- Mounts an upright micrometer head on top of a housing, so that its spindle can press down on a slide inside.
- Datum: the housing's top face, on the axis of its bore.
- Housing: bore 13 mm, 9.7 mm deep. It grips what stands in the bore with two opposed M4 set screws, 6.7 mm below the top face.
- Head: stem 9.5 mm h6, 9.5 mm long, with its lower end 1.5 mm below the top face. The 5 mm spindle continues downward. The turning thimble comes down to 8.3 mm above the top face.
- In front, a slide leaves 10.7 mm of room from the axis and blocks any key from that side.
- Loads: a spring pushes the spindle up with at most 11.3 N. A knock on the head reaches 19 N, 45 mm above the housing.
- The head must come out for replacement.
- Wiped with isopropanol; 300 a year.

Everything here is round and on one axis, so the collar is turned from 6061-T6, cross-drilled, and black anodised with the fits masked.

- **Spigot, 12.97 × 9.3 mm:** it slips into the housing's bore and stops 0.4 mm short of the floor, so the flange seats.
- **Stem bore, 9.5 mm, 8.3 mm deep:** its floor sets the head's height. It ends 1.5 mm below the flange, well above the housing's set screws. They press where only the 5.4 mm spindle hole is cut and the wall is 3.8 mm, so they don't pinch the stem.
- **Flange, 20.6 × 6.8 mm:** it clears the slide in front by 0.4 mm and the thimble by 1.5 mm. Two M2.5 set screws, 90° apart, hold the stem and are reached from behind.

The knock bends the spigot most at the flange, where the stem bore thins it: 19 × 45 / 152 mm³ = 5.6 MPa, far below the alloy's strength.

CAD program (OpenSCAD, mm):

```openscad
// Collar.

$fn = 96;

EDGE_BREAK = 0.3;
STEM_BORE = 9.5;
SPINDLE_HOLE = 5.4;
COLLAR_D = 20.6;
COLLAR_H = 6.8;
COLLAR_SCREWS = [45, 135];
SPIGOT_D = 12.97;
SPIGOT_L = 9.3;
STEM_L = 9.5;
Z_HEAD_RISE = 1.2;
COLLAR_DEPTH = STEM_L - Z_HEAD_RISE;
eps = 0.01;

// Cutter that opens at z = 0 and goes down by depth
module drill(d, depth) {
    translate([0, 0, -depth])
        cylinder(d = d, h = depth + eps);
}

module body() {
    rotate_extrude()
        polygon([
            [0, -SPIGOT_L],
            [SPIGOT_D / 2 - EDGE_BREAK, -SPIGOT_L],
            [SPIGOT_D / 2, -SPIGOT_L + EDGE_BREAK],
            [SPIGOT_D / 2, 0],
            [COLLAR_D / 2, 0],
            [COLLAR_D / 2, COLLAR_H - EDGE_BREAK],
            [COLLAR_D / 2 - EDGE_BREAK, COLLAR_H],
            [0, COLLAR_H]
        ]);
}

module collar() {
    difference() {
        body();
        translate([0, 0, COLLAR_H]) {
            drill(SPINDLE_HOLE, COLLAR_H + SPIGOT_L + eps);
            drill(STEM_BORE, COLLAR_DEPTH);
        }
        for (angle = COLLAR_SCREWS)
            rotate([0, 0, angle])
                translate([COLLAR_D / 2, 0, COLLAR_H / 2])
                    rotate([0, 90, 0])
                        drill(2.5, COLLAR_D / 2);
    }
}

collar();
```
